The top of a small block gripper ties its wall, its two ends and its hinge cleat together. Design that top.

Datum: the outer front corner at the wall, x along the depth, y across the box.

- Outside size of the box: 220 mm in x, 85 mm in y.
- The wall stands at y 0 to 4 along the whole depth.
- The ends stand at x 0 to 4 and 216 to 220, from the wall to y 58.
- A wooden cleat fills y 73 to 85 along the whole depth and carries the flap's hinges.
- The upper edges of all four lie level, 2 mm below the box's top face.
- The flap pulls the cleat outward and upward with about 30 N, through hinge pins at y 87, 17 mm below the cleat's upper edge.
- One screw of 2.9 mm enters the cleat from above at (195, 79), to hold it while glue sets.
- One piece a year, used indoors.

Four pieces meet here and must end up square, so this panel acts as their jig. I rout it from 4 mm plywood to 220 x 85 mm and cut 2 mm deep rebates along all four sides of its underside.

Three rebates are 4.1 mm wide, for the 4 mm wall and ends with 0.1 mm of glue play. The fourth is 12.1 mm wide for the cleat. The middle stays 4 mm thick and drops between the walls, so none of them can shift inward while the glue sets.

The cleat's load is small for the joint: 30 N on 12 x 220 mm of glue is about 0.01 MPa on average. The hinge pins lie off the joint and pry at its inner edge: 30 N on a lever of up to 19 mm is 570 N mm, which over 220 x 12² / 6 = 5280 mm³ adds about 0.11 MPa. Glued plywood bears some 1 MPa even when its plies are pulled apart, so the joint holds. 

The end rebates run right across the panel, although the ends are shorter, because a straight pass is simpler to cut. A 3.2 mm hole takes the screw.

CAD program (build123d, mm):

```python
"""Box roof, drawn upside down: z = 0 is the box's top face and z runs down into the box, so the rebates of the underside lie in the upper face here."""

from build123d import *

PLY, REBATE, GLUE_PLAY, ROUTER_R, GROOVE_R = 4, 2, 0.1, 2, 1.6  # rebates in the plywood
STRIP_HOLE = 3.2
BOX_DEPTH = 220
BOX_WIDTH = 85
CLEAT_WIDTH = 12
ROOF_SCREW_IN = 25


def box_corners(x0, x1, y0, y1):
    return [(x0, y0), (x1, y0), (x1, y1), (x0, y1)]


def panel(outline, holes=(), grooves=(), inside=(), windows=()):
    """Routed plywood: inside corners keep a radius; grooves (x0, x1, y0, y1) lie in the upper face."""
    with BuildPart() as part:
        with BuildSketch() as face:
            Polygon(*outline, align=None)
            if inside:
                fillet([face.vertices().sort_by_distance((*outline[k], 0))[0] for k in inside], ROUTER_R)
            for x, y, d in holes:
                with Locations((x, y)):
                    Circle(d / 2, mode=Mode.SUBTRACT)
            for x, y, w, h in windows:
                with Locations((x, y)):
                    RectangleRounded(w, h, min(8, 0.4 * w), mode=Mode.SUBTRACT)
        extrude(amount=PLY)
        for x0, x1, y0, y1 in grooves:
            with BuildSketch(Plane.XY.offset(PLY)):
                with Locations(((x0 + x1) / 2, (y0 + y1) / 2)):
                    RectangleRounded(x1 - x0, y1 - y0, GROOVE_R)
            extrude(amount=-REBATE, mode=Mode.SUBTRACT)
    return part.part


OUT = 4  # a groove that is open at an edge runs this far past it
WALL_SEAT = PLY + GLUE_PLAY


def roof_grooves(depth):
    """Rebates all round, for the wall, the two ends and the cleat."""
    along = [(-OUT, depth + OUT, -1, WALL_SEAT), (-OUT, depth + OUT, BOX_WIDTH - CLEAT_WIDTH - GLUE_PLAY, BOX_WIDTH + 1)]
    return along + [(-1, WALL_SEAT, -OUT, BOX_WIDTH + OUT), (depth - WALL_SEAT, depth + 1, -OUT, BOX_WIDTH + OUT)]


depth = BOX_DEPTH

result = panel(box_corners(0, depth, 0, BOX_WIDTH), [(depth - ROOF_SCREW_IN, BOX_WIDTH - CLEAT_WIDTH / 2, STRIP_HOLE)], roof_grooves(depth))
```
